This panel is the fixed part of a drone's right tail surface. It bridges the hull's tail cone and the right tail fin, and is bonded between them.

Datum: aircraft centreline, x outboard to the right, y aft. The cone's section at x = 75 has a chord of 164 from y = 614 and is 23 thick. The fin's at x = 368 has 168 from y = 616, is 22 thick and lies 30 lower. A 10 mm carbon spar passes at 24% of the chord.

A flap hangs at 74% of the chord from x = 92 to 354, on a 2 mm wire in bushes of 3.5 x 3. Its nose radius is 6.5 inboard and 6.3 outboard, and it swings ±20 degrees. A servo of 30 x 10 x 35, with three lugs and a lid of 46 x 52, goes in from below, its arm at x = 121, y = 686.

Air load reaches 40 N, and the panel shares about 30 N m of bending with the spar. 20 a year.

The section is closed and full of seats, and the volume is small, so I sinter it in PA12. The skins are 0.9 mm. With the spar bonded in they share the bending, and how much they take has to be proved by a load test.

Three inner ribs, 1 mm thick and only 5 mm deep, keep the skins in shape and leave an open way on each side of the spar for leads and loose powder. The end ribs are 2 mm, since they are bonding faces. A 0.9 mm web and a sleeve with 1 mm of wall tie the spar to both skins. The bore is 10.4, because a long tube would jam in a closer sintered one.

The cove follows the flap's nose with 0.7 mm of air. Bushes in both its ends carry the wire, so the wire doesn't wear the nylon. The servo's bay has a frame for the lid and posts with pilot holes for 2.2 mm screws.

The part in build123d (millimetres):

```python
"""Right tail panel.

The origin lies on the centreline, midway between the lift rotors and level with the booms; x points to the left, y aft, z up.
The panel is drawn on the left and mirrored, so the brief's x comes out negative.
"""

import functools
import math
from build123d import *

FOOT_T = 8
GLUE_GAP = 0.2
SLEEVE_WALL = 1.2
TUBE_GAP, LEAD_IN = 0.4, 0.5  # play of a long tube in its sintered bores, and the chamfer on tubes and mouths
TAIL = [(75, 614, 33, 778, 23, 3, 7, 0), (368, 616, 3, 784, 22, 3, 4, 0)]
EDGE_T = 1
WING_SKIN, RIB_T, END_RIB_T, RIB_DEPTH = 0.9, 1, 2, 5
TAIL_RIBS = (200, 255, 310)
TAIL_SPAR = (10, 8, 3, 412)
TAIL_SPAR_SHARE = 0.24
FLAP_PLAN = (92, 354, 0.74, 121, 686)
FLAP_WIRE = (12, 44)
GRIP = (6, 7)
ARM_L = 22
WIRE_D = 2
WIRE_SEAT = 12
FLAP_GAP = 0.7
BUSH = (3.5, 2.04, 3)
HORN_T = 3
SERVO_BOX, SERVO_FRONT, SERVO_LUGS, SERVO_LUG_T = (30, 10, 35), 7.3, [(-18.5, 14), (18.5, 14), (0, 46)], 1.5  # 10 mm wing servo
LID_W = 46
LID_SPAN = (-1, 51)
LID_T = 1
BALL_L = 5
PILOT_HOLE = {2.2: 1.7, 2.9: 2.3}
FAR = 1000
UP = Vector(0, 0, 1)
AFT = Vector(0, 1, 0)
LEFT = Vector(1, 0, 0)
STANDING = (Align.CENTER, Align.CENTER, Align.MIN)
ADD = Mode.ADD
CUT = Mode.SUBTRACT


def sin(degrees):
    return math.sin(math.radians(degrees))


def cos(degrees):
    return math.cos(math.radians(degrees))


def foil_lines(row, share):
    """Height of the mean line and half the thickness, at a share of the chord."""
    thick, camber, rise = row[4:7]
    form = 0.2969 * math.sqrt(share) - 0.126 * share - 0.3516 * share ** 2 + 0.2843 * share ** 3 - 0.1036 * share ** 4  # NACA four-digit
    return rise * share + camber * 6.25 * share * (1 - share) / (1 + 1.25 * share), 5 * thick * form + EDGE_T / 2 * share


def foil(row, inset=0):
    """The aerofoil of a row, or the room so far inside it."""
    x, front, z, back, cant = *row[:4], row[7]
    plane, chord = Plane((x, front, z), AFT, (cos(cant), 0, sin(cant))), back - front
    last = max(k / 500 for k in range(501) if foil_lines(row, k / 500)[1] > inset + 0.8) if inset else 1
    first = 1.5 * inset / chord
    points = []
    for k in range(-10, 11):
        share = (last - first) * (1 - cos(9 * k))
        mean = foil_lines(row, first + share)[0]
        half = foil_lines(row, share / last)[1] * (1 - inset / foil_lines(row, 0.3)[1]) if inset else foil_lines(row, share)[1]
        if inset and abs(k) > 1:
            half = foil_lines(row, first + share)[1] - inset * math.hypot(1, (foil_lines(row, first + share)[1] - foil_lines(row, first + share - 0.002)[1]) / (0.002 * chord))
        points.append(plane.from_local_coords(((first + share) * chord, mean + math.copysign(half, k), 0)))
    return Wire([Edge.make_spline(points, parameters=list(range(21))), Edge.make_line(points[-1], points[0])])


def row_at(rows, x):
    t = (x - rows[0][0]) / (rows[1][0] - rows[0][0])
    return [a + (b - a) * t for a, b in zip(*rows)]


def straight(rows, start, end, inset=0):
    """A length of a straight-tapered panel, or the room inside it."""
    return Solid.make_loft([foil(row_at(rows, x), inset) for x in (start, end)], ruled=True)


def on_chord(rows, x, share, side=0):
    """The point on the mean line (0), the upper (1) or the lower skin (-1) of a straight panel."""
    row = row_at(rows, x)
    mean, half = foil_lines(row, share)
    return Vector(x, row[1] + share * (row[3] - row[1]), row[2] + mean + side * half)


def under(rows, x, y):
    row = row_at(rows, x)
    return on_chord(rows, x, (y - row[1]) / (row[3] - row[1]), -1)


def spanwise(origin, way):
    """A frame with z along a spar or hinge, x aft and y up."""
    return Plane(origin, UP.cross(way), way)


def station(frame, x, aft=0):
    """How far along a spanwise frame its line, or one so far aft of it, reaches x."""
    return (x - frame.origin.X - aft * frame.x_dir.X) / frame.z_dir.X


class Control:
    """Hinge line, servo bay and parallel linkage of a flap on a straight panel, in frames with x aft, y up and z outboard."""

    def __init__(self, rows, start, end, share, arm_x, arm_y, reach):
        first, last = (on_chord(rows, x, share) for x in (start, end))
        self.hinge, self.length = spanwise(first, last - first), (last - first).length
        self.radii = [foil_lines(row_at(rows, x), share)[1] for x in (start, end)]
        self.edge = [self.hinge.to_local_coords(on_chord(rows, x, 1)) for x in (start, end)]
        foot = self.hinge.to_local_coords(under(rows, arm_x, arm_y))
        corners = [self.hinge.from_local_coords(foot + (u, 0, w)) for u in (-LID_W / 2, LID_W / 2) for w in LID_SPAN]
        a, b, c, d = (under(rows, p.X, p.Y).Z - p.Z for p in corners)
        shaft = foot + (0, max(a + c, b + d) / 2 + LID_T + SERVO_BOX[1] / 2, 0)
        self.frame, self.horn_at, self.rod_length = self.hinge.location, shaft.Z + (BALL_L + HORN_T) / 2, math.hypot(shaft.X, shaft.Y)
        self.arm = self.frame * Pos(shaft)
        self.servo = self.arm * Rot(0, 0, math.degrees(math.atan((c + d - a - b) / 2 / LID_W)))
        self.lid = self.servo * Pos(0, -SERVO_BOX[1] / 2, 0) * Rot(90, 0, 0)
        self.lid_screws = [self.lid * Pos(u, w, LID_T) for u, w in SERVO_LUGS]
        self.horn = self.frame * Pos(0, 0, self.horn_at)
        self.balls = [self.arm * Pos(0, -ARM_L, 0), self.frame * Pos(0, -ARM_L, shaft.Z)]
        self.ball_screws = [ball * Pos(0, 0, -BALL_L / 2) * Rot(180, 0, 0) for ball in self.balls]
        self.rod = self.balls[0] * Rot(0, 0, math.degrees(math.atan2(-shaft.Y, -shaft.X)))
        self.wire, self.wire_length = self.frame * Pos(0, 0, -reach[0]), round(self.length) + sum(reach)
        self.flap_bushes = [self.frame * Pos(0, 0, w) for w in (0, self.length - BUSH[2])]
        self.cove_bushes = [self.frame * Pos(0, 0, w) for w in (-FLAP_GAP - BUSH[2], self.length + FLAP_GAP)]
        self.wire_way = 1 if reach[1] > reach[0] else -1
        self.grip = self.wire * (Pos(0, 0, self.wire_length) if self.wire_way > 0 else Rot(180, 0, 0))

    def radius(self, w):
        return self.radii[0] + (self.radii[1] - self.radii[0]) * w / self.length

    def section(self, w, inset=0):
        """The flap's round nose and straight flanks, or the room inside them."""
        tip = self.edge[0] + (self.edge[1] - self.edge[0]) * ((w - self.edge[0].Z) / (self.edge[1].Z - self.edge[0].Z))
        chord = math.hypot(tip.X, tip.Y)
        taper = math.degrees(math.asin((self.radius(w) - EDGE_T / 2) / chord))
        r = self.radius(w) - inset
        with BuildSketch(self.hinge.offset(w)) as sketch:
            with BuildLine():
                nose = ThreePointArc((r * sin(taper), r * cos(taper)), (-r, 0), (r * sin(taper), -r * cos(taper)))
                reach = (r - EDGE_T / 2) / sin(taper)
                Polyline(nose @ 0, (reach, EDGE_T / 2), (reach, -EDGE_T / 2), nose @ 1)
            add(make_face(mode=Mode.PRIVATE).rotate(Axis.Z, math.degrees(math.atan2(tip.Y, tip.X))))
        return sketch.sketch.face().outer_wire()

    def cove(self, w):
        """What the panel gives up to the flap."""
        r, lip = self.radius(w) + FLAP_GAP, -0.65 * self.radius(w)
        with BuildSketch(self.hinge.offset(w)) as sketch:
            with BuildLine():
                nose = ThreePointArc((lip, math.sqrt(r * r - lip * lip)), (-r, 0), (lip, -math.sqrt(r * r - lip * lip)))
                Polyline(nose @ 0, (lip, 25), (100, 25), (100, -25), (lip, -25), nose @ 1)
            make_face()
        return sketch.sketch.face().outer_wire()


TAIL_LINE = spanwise(root := on_chord(TAIL, TAIL[0][0], TAIL_SPAR_SHARE), on_chord(TAIL, TAIL[1][0], TAIL_SPAR_SHARE) - root)
FLAP = Control(TAIL, *FLAP_PLAN, FLAP_WIRE)


def round_on(places, d, start, end, mode=ADD):
    """A boss or a bore along the z of each place."""
    with Locations(*(place * Pos(0, 0, start) for place in places)):
        Cylinder(d / 2, end - start, align=STANDING, mode=mode)


def square_on(places, x, y, z, mode=ADD):
    """A pad or a pocket between limits, in the frame of each place."""
    with Locations(*(place * Pos(x[0], y[0], z[0]) for place in places)):
        Box(x[1] - x[0], y[1] - y[0], z[1] - z[0], align=Align.MIN, mode=mode)


def wide(size):
    return -size / 2, size / 2


def bays(start, end, ribs, rib_t, end_t):
    """From and to of each room between two end walls and the ribs."""
    faces = [start + end_t, *(rib + side * rib_t / 2 for rib in ribs for side in (-1, 1)), end - end_t]
    return list(zip(faces[::2], faces[1::2]))


def pilot_holes(places, thread, depth):
    round_on(places, PILOT_HOLE[thread], -depth, 0)


def lead_in(line, d, x, way):
    """The chamfer of a bore along a spanwise line, where it enters a rib's face at x, outboard (1) or inboard (-1)."""
    slant = line.z_dir - LEFT * line.z_dir.X
    rims = [(d / 2 + LEAD_IN - depth, Plane(line.offset(station(line, x + way * depth)).origin, slant, LEFT)) for depth in (-0.1, LEAD_IN + 0.1)]
    return Solid.make_loft([Wire([Edge.make_ellipse(r / line.z_dir.X, r, plane)]) for r, plane in rims], ruled=True)


def panel_room(rows, start, end, ribs, spar, sleeves):
    """The room in a length of panel, between ribs with lightening holes, less the spar's sleeves (tube, x from, x to) and its web."""
    with BuildPart() as room:
        add(straight(rows, start - 1, end + 1, RIB_DEPTH))
        square_on([spar.location], wide(sleeves[0][0] + 4), wide(80), wide(2 * FAR), CUT)
        add([straight(rows, *bay, WING_SKIN) for bay in bays(start, end, ribs, RIB_T, END_RIB_T)])
        square_on([spar.location], wide(WING_SKIN), wide(80), wide(2 * FAR), CUT)
        for tube, first, last in sleeves:
            round_on([spar.location], tube + 2 * SLEEVE_WALL, station(spar, first), station(spar, last), CUT)
    return room.part


def wire_bore(control, mode):
    round_on([control.grip], WIRE_D + GLUE_GAP, -control.wire_length - 0.3, 0, mode)
    round_on([control.grip], GRIP[0], -GRIP[1], 10, mode)


def control_walls(control):
    """The walls round the flap's cove and the seats of its wire, and the servo's frame."""
    square_on([control.frame], (-control.radii[0] - FLAP_GAP - WING_SKIN, 100), wide(60), (-WIRE_SEAT - 3, control.length + 60))
    square_on([control.lid], wide(LID_W + 4), (LID_SPAN[0] - 2, LID_SPAN[1] + 2), (-3, 10))
    round_on(control.lid_screws, 6, -30, 0)


def control_bay(control):
    """The cove, the bore of the hinge wire and the servo's bay."""
    add(Solid.make_loft([control.cove(w) for w in (-FLAP_GAP, control.length + FLAP_GAP)], ruled=True))
    wire_bore(control, ADD)
    round_on(control.cove_bushes, BUSH[0] + 0.1, 0, BUSH[2])
    square_on([control.lid], wide(LID_W + 0.6), (LID_SPAN[0] - 0.3, LID_SPAN[1] + 0.3), (0, 10))
    square_on([control.lid], wide(SERVO_BOX[0] + 0.6), (1, SERVO_FRONT + SERVO_BOX[2] + 0.3), (-SERVO_BOX[1] - 0.5, 1))
    round_on(control.lid_screws, 9, -LID_T - SERVO_LUG_T, 0)
    pilot_holes(control.lid_screws, 2.2, 10.5)


@functools.cache
def make_left_tail_panel():
    start, end = TAIL[0][0], TAIL[1][0]
    with BuildPart() as room:
        add(panel_room(TAIL, start, end, TAIL_RIBS, TAIL_LINE, [(TAIL_SPAR[0], start - 10, end + 10)]))
        with BuildPart(mode=CUT):  # what stays solid
            control_walls(FLAP)
    with BuildPart() as panel:
        add(straight(TAIL, start, end))
        add(room.part, mode=CUT)
        with BuildPart(mode=CUT):  # the spar's bore, the cove and the servo's bay
            round_on([TAIL_LINE.location], TAIL_SPAR[0] + TUBE_GAP, -10, station(TAIL_LINE, end + 10))
            add(lead_in(TAIL_LINE, TAIL_SPAR[0] + TUBE_GAP, end, -1))
            control_bay(FLAP)
    return panel.part


def foot(size):
    with BuildPart() as sole:
        with BuildSketch():
            SlotOverall(*size[1:], rotation=90)
        extrude(amount=FOOT_T)
    return sole.part


piece = make_left_tail_panel()

with BuildPart() as twin:
    add(piece)
    mirror(about=Plane.YZ, mode=Mode.REPLACE)

result = twin.part
```
